Each end of a mower's lift actuator is a fork, 26 wide over its limbs, with a 6.6 slot and 10 mm bores. A 6 mm steel lug with a 10 mm bore stands in the slot. The pin wanted here joins fork and lug, lets them swing through up to about 77°, and carries up to 4.4 kN in either direction. Dealers must be able to draw it out with simple tools after years of rain and fertiliser dust. Two go into each machine, 800 a year.

I turn it from C45 and zinc-plate it, so that it still comes out after wet seasons. The shank is 9.92 mm, which gives 0.08 mm of play in the bores.

In double shear 4.4 kN makes only 28 MPa; bending decides. Each limb takes 2.2 kN at its middle, and with the load spread over the lug the moment is 14.6 N m, or about 153 MPa. C45 has room for that.

A head 15 across and 3 thick stops the pin on one side. On the other, a groove of 7 mm bottom diameter starts 26.3 mm from the head and takes an E-clip, so the fork isn't pinched. Another 2.7 mm of pin backs the clip, and a 0.6 mm chamfer helps the end find three bores in line.

The part in build123d (millimetres):

```python
"""Clevis pin. Origin under its head."""

from build123d import *

UP = (Align.CENTER, Align.CENTER, Align.MIN)
DOWN = (Align.CENTER, Align.CENTER, Align.MAX)
RUNNING_PLAY = 0.04
E_CLIPS = {7: (14, 0.9), 9: (18.5, 1.1)}
PIN_CLIP = 7
GROOVE_PLAY = 0.1
PIN_D = 10
CLEVIS_W = 26
PIN_SHANK, PIN_L, PIN_HEAD_D, PIN_HEAD_T = PIN_D - 2 * RUNNING_PLAY, CLEVIS_W + 4, 15, 3
CLIP_GROOVE_Z = CLEVIS_W + 0.3


def rims(builder, *places):
    """The round edges at these (diameter, z)."""
    return [edge for edge in builder.edges().filter_by(GeomType.CIRCLE) for d, z in places if abs(2 * edge.radius - d) < 0.001 and abs(edge.arc_center.Z - z) < 0.001]


def disc(outside, bore, thickness):
    with BuildPart() as ring:
        Cylinder(outside / 2, thickness, align=UP)
        Hole(bore / 2)
    return ring.part


def clip_groove(size, z):
    """What the groove for an E-clip takes out of a pin, from z upward."""
    return Pos(0, 0, z) * disc(2 * size, size, E_CLIPS[size][1] + GROOVE_PLAY)


with BuildPart() as pin:
    Cylinder(PIN_HEAD_D / 2, PIN_HEAD_T, align=DOWN)
    Cylinder(PIN_SHANK / 2, PIN_L, align=UP)
    chamfer(rims(pin, (PIN_SHANK, PIN_L)), 0.6)
    add(clip_groove(PIN_CLIP, CLIP_GROOVE_Z), mode=Mode.SUBTRACT)

result = pin.part
```
